- Links two equal gears in the side of a robot's wrist, so that both turn the same way.
- Those gears: module 2.5, 21 teeth, 20°, centred 52.5 mm above and below this one. Their teeth lie 2 to 19 mm from the housing face.
- It runs on two 10 x 26 x 8 ball bearings on a fixed pin, at 2 to 10 and 12 to 20 mm from the face. A 2 mm spacer keeps their inner rings apart.
- A cover closes the room 22 mm from the face.
- Torque through the train: 12 N m steady, 38 at peak, reversing; about 2,900 rpm.
- Greased and sealed.
- One per robot, 400 a year.

With 52.5 mm to each neighbour, the wheel must have 21 teeth of module 2.5 as well. What remains to settle is how it sits on its bearings.

I make it 18 mm wide, exactly the stack of two bearings and spacer. It covers the neighbours' teeth and stays 2 mm off the cover. Each bearing goes into its own recess, and a 2 mm rib with a 23 mm bore between the outer rings matches the spacer between the inner ones. So the gear is located both ways without a circlip. The recesses are 0.01 tight, enough to hold the rings without taking the bearings' play.

Both meshes push the same way: at peak 2 x 38 / 0.02625 = 2,900 N, or 1,450 on each bearing. Between bearing and tooth root 10 mm of steel remain. It is turned and hobbed from 16MnCr5, case-hardened for the reversing load, and ground in both recesses.

The part in build123d (millimetres):

```python
"""Idler gear. z = 0 is its end toward the housing, 2 mm from the housing face; +z points to the cover."""

import math
from typing import NamedTuple
from build123d import *

SNUG = 0.01
LEAD_IN = 0.5  # chamfer on bores, spigots and shaft ends
UP = (0, 0, 1)
HANGING = (Align.CENTER, Align.CENTER, Align.MAX)


def polar(radius, angle):
    return radius * math.cos(math.radians(angle)), radius * math.sin(math.radians(angle))


def both(*values):
    return [side * value for value in values for side in (-1, 1)]


COUNTERSINK = 13.6  # ISO 10642 M6


def cut(*features):
    """Cuts holes and seats into the piece that is being built."""
    for holes in features:
        mouth = holes.steps[0][0] / 2
        if holes.kind == "face groove":
            extrude(holes.plane * (disc(2 * mouth) - disc(2 * (mouth - holes.width))), -holes.steps[0][1], mode=Mode.SUBTRACT)
            continue
        if holes.kind == "rim":
            add(spun([(mouth + LEAD_IN, -2 * LEAD_IN), (mouth + LEAD_IN, LEAD_IN), (mouth - 2 * LEAD_IN, LEAD_IN)], holes.plane), mode=Mode.SUBTRACT)
            continue
        flare = {"seat": LEAD_IN, "countersunk": COUNTERSINK / 2 - mouth}.get(holes.kind)
        with Locations(*[holes.plane.location * Pos(spot) for spot in holes.spots]):
            for diameter, depth in holes.steps:
                Cylinder(diameter / 2, depth, align=HANGING, mode=Mode.SUBTRACT)
            if flare:
                Cone(mouth, mouth + flare, flare, align=HANGING, mode=Mode.SUBTRACT)
            if holes.pointed:
                with Locations((0, 0, -depth)):
                    Cone(0, diameter / 2, 0.3 * diameter, align=HANGING, mode=Mode.SUBTRACT)


def outline(*corners):
    """A face through corners (u, v) or (u, v, radius), anticlockwise."""
    points, turns = [Vector(c[0], c[1]) for c in corners], []
    for k, (corner, here) in enumerate(zip(corners, points)):
        back, ahead = (points[k - 1] - here).normalized(), (points[(k + 1) % len(points)] - here).normalized()
        radius, half = sum(corner[2:]), math.acos(back.dot(ahead)) / 2
        leg, crown = radius / math.tan(half), radius / math.sin(half) - radius
        turns.append([here + back * leg, here + (back + ahead).normalized() * crown, here + ahead * leg] if radius else [here])
    with BuildLine() as line:
        for last, turn in zip(turns[-1:] + turns, turns):
            if (turn[0] - last[-1]).length > 1e-6:
                Line(last[-1], turn[0])
            if len(turn) == 3:
                ThreePointArc(*turn)
    return Face(line.wire())


def patch(u0, u1, v0, v1, radius=0):
    return outline((u0, v0, radius), (u1, v0, radius), (u1, v1, radius), (u0, v1, radius))


def disc(diameter, u=0, v=0):
    return Face(Wire.make_circle(diameter / 2, Plane((u, v, 0))))


def spun(corners, plane=Plane.XY):
    """An outline in (radius, height) revolved about the plane's normal."""
    with BuildPart() as body:
        revolve(Plane.XZ * outline(*corners), Axis.Z)
    return plane * body.part


class Turned(NamedTuple):
    """A stepped round piece along z. Steps are (diameter, z at which it ends), from start upward."""

    outside: list
    inside: list = []
    start: float = 0
    edge: float = LEAD_IN
    ramps: dict = {}  # z at which an outside step ends: the length of a cone down to the next, which leads a seal's lip on

    def contour(self, steps, side):
        """(radius, z) along the outside (side 1) or the bore (side -1), with every proud edge chamfered."""
        points, low = [], self.start
        for k, (diameter, high) in enumerate(steps):
            r, c = diameter / 2, self.edge if side > 0 else min(self.edge, LEAD_IN)
            proud = [r and c and (not 0 <= n < len(steps) or side * (diameter - steps[n][0]) > 2 * c) for n in (k - 1, k + 1)]
            points += [(r - side * c, low), (r, low + c)] if proud[0] else [(r, low)]
            if side > 0 and high in self.ramps:
                points += [(r, high - self.ramps[high])]
            else:
                points += [(r, high - c), (r - side * c, high)] if proud[1] else [(r, high)]
            low = high
        return points

    def solid(self):
        return spun(self.contour(self.outside, 1) + self.contour(self.inside or [(0, self.outside[-1][1])], -1)[::-1])


IDLER_BEARING = 8
IDLER_SPACER = 2
IDLER_STACK = 2 * (IDLER_SPACER + IDLER_BEARING)
PRESSURE_ANGLE, BACKLASH = 20, 0.12


class Gear(NamedTuple):
    module: float
    teeth: int
    span: tuple  # of the teeth, along z
    hub: list  # steps beside the teeth
    bore: list
    keyway: tuple = ()  # width, top from the axis

    @property
    def blank(self):
        return Turned(sorted([(self.module * (self.teeth + 2), self.span[1]), *self.hub], key=lambda step: step[1]), self.bore)


IDLER_WIDTH = IDLER_STACK - IDLER_SPACER
IDLER_GEAR = Gear(2.5, 21, (0, IDLER_WIDTH), [], [(26 - SNUG, IDLER_BEARING), (23, IDLER_BEARING + IDLER_SPACER), (26 - SNUG, IDLER_WIDTH)])


def gap_angle(module, teeth, radius):
    """Half the angle of an involute tooth gap at that radius, in degrees."""
    pressure, pitch_radius = math.radians(PRESSURE_ANGLE), module * teeth / 2
    there = math.acos(min(pitch_radius * math.cos(pressure) / radius, 1))
    return math.degrees((math.pi * module / 2 + BACKLASH) / (2 * pitch_radius) + math.tan(there) - there - math.tan(pressure) + pressure)


gear = IDLER_GEAR
holes = ()

pitch_radius = gear.module * gear.teeth / 2
root, tip = pitch_radius - 1.25 * gear.module, pitch_radius + 1.2 * gear.module
foot = max(pitch_radius * math.cos(math.radians(PRESSURE_ANGLE)), root + 0.1)
radii = (foot, 0.6 * foot + 0.4 * tip, tip)
flanks = [[polar(r, 180 / gear.teeth + side * gap_angle(gear.module, gear.teeth, r)) for r in (root, *radii)] for side in both(1)]
with BuildPart() as wheel:
    add(gear.blank.solid())
    with BuildSketch(mode=Mode.PRIVATE) as gap:
        with BuildLine():
            Polyline(flanks[0][1], flanks[0][0], flanks[1][0], flanks[1][1])
            Line(flanks[0][-1], flanks[1][-1])
            for flank in flanks:
                ThreePointArc(*flank[1:])
        make_face()
    with BuildSketch(Plane.XY.offset(gear.span[0])):
        with PolarLocations(0, gear.teeth):
            add(gap.sketch)
    extrude(amount=gear.span[1] - gear.span[0], dir=UP, mode=Mode.SUBTRACT)
    if gear.keyway:
        extrude(patch(0, gear.keyway[1], *both(gear.keyway[0] / 2)), gear.bore[-1][1], mode=Mode.SUBTRACT)
    cut(*holes)

result = wheel.part
```
